- A steel lever, 50.8 mm square, rocks 19° each way on this pivot. It is the end stop of the column that turns on a robot's base.
- Base: vertical cast-iron face with a 24 mm hole, 49 deep, square to it. The pivot's axis is horizontal.
- Lever: lies against that face; its hole is 24.2 mm.
- A rubber washer, 25 x 40 x 5, lies on the lever's outer side and must stay squeezed, so that the lever doesn't rattle.
- In a crash the lever is pushed at up to 355 mm above the pivot, while a buffer resists with 150 kN at 275 mm. That leaves 34 kN across the pivot.
- A sheet cover stands 130 mm out from the base's face.
- Oil mist and damp, 0 to 55 °C.
- 400 a year.

The crash load decides the steel. 34 kN at the middle of the lever, 25.4 mm from the base's face, bends the pin with 864 N m. On a 24 mm section that is about 635 MPa. Mild steel would bend, while tempered 42CrMo4 yields at about 750 in this size.

One turned piece does the whole job. The shank is 24.04 mm, so it presses into the base 0.04 tight and needs no thread at the place that bends most. The same diameter runs on through the lever, where the 24.2 hole leaves 0.16 mm to rock. It goes 48 mm deep, with a slim lead at the end to start it straight.

The head is as wide as the washer, 40 mm, and 8 thick. Its underside stands 55 mm from the base's face. Lever and washer together measure 55.8, so the rubber is squeezed by 0.8 mm. The hole doesn't stop the pin at that depth: it is 1 mm deeper, and a pin pressed that far would squeeze the rubber by 1.8. So the press tool needs a stop that lands on the lever when the head's outer face stands 12.2 mm above it. Blackening is enough behind the cover.

CAD program (CadQuery, mm):

```python
"""Stop pivot, drawn upright: Z is its horizontal axis, pointing out of the base, and z = 0 is the base's face."""

import cadquery as cq

PRESS = 0.04
STOP_LEVER = (50.8, 50.8)
STOP_PIVOT = (24, 48)
STOP_WASHER = (25, 40, 5)

STOP_HEAD = STOP_LEVER[1] + STOP_WASHER[2] - 0.8
PIVOT_PROFILE = [(STOP_PIVOT[0] / 2 - 0.5, -STOP_PIVOT[1]), ((STOP_PIVOT[0] + PRESS) / 2, 2 - STOP_PIVOT[1]), ((STOP_PIVOT[0] + PRESS) / 2, STOP_HEAD),
                 (STOP_WASHER[1] / 2, STOP_HEAD), (STOP_WASHER[1] / 2, STOP_HEAD + 7), (STOP_WASHER[1] / 2 - 1, STOP_HEAD + 8)]

pin = (
    cq.Workplane("XZ")
    .polyline(PIVOT_PROFILE + [(0, STOP_HEAD + 8), (0, -STOP_PIVOT[1])])
    .close()
    .revolve(360, (0, 0, 0), (0, 1, 0))
)

result = pin
```
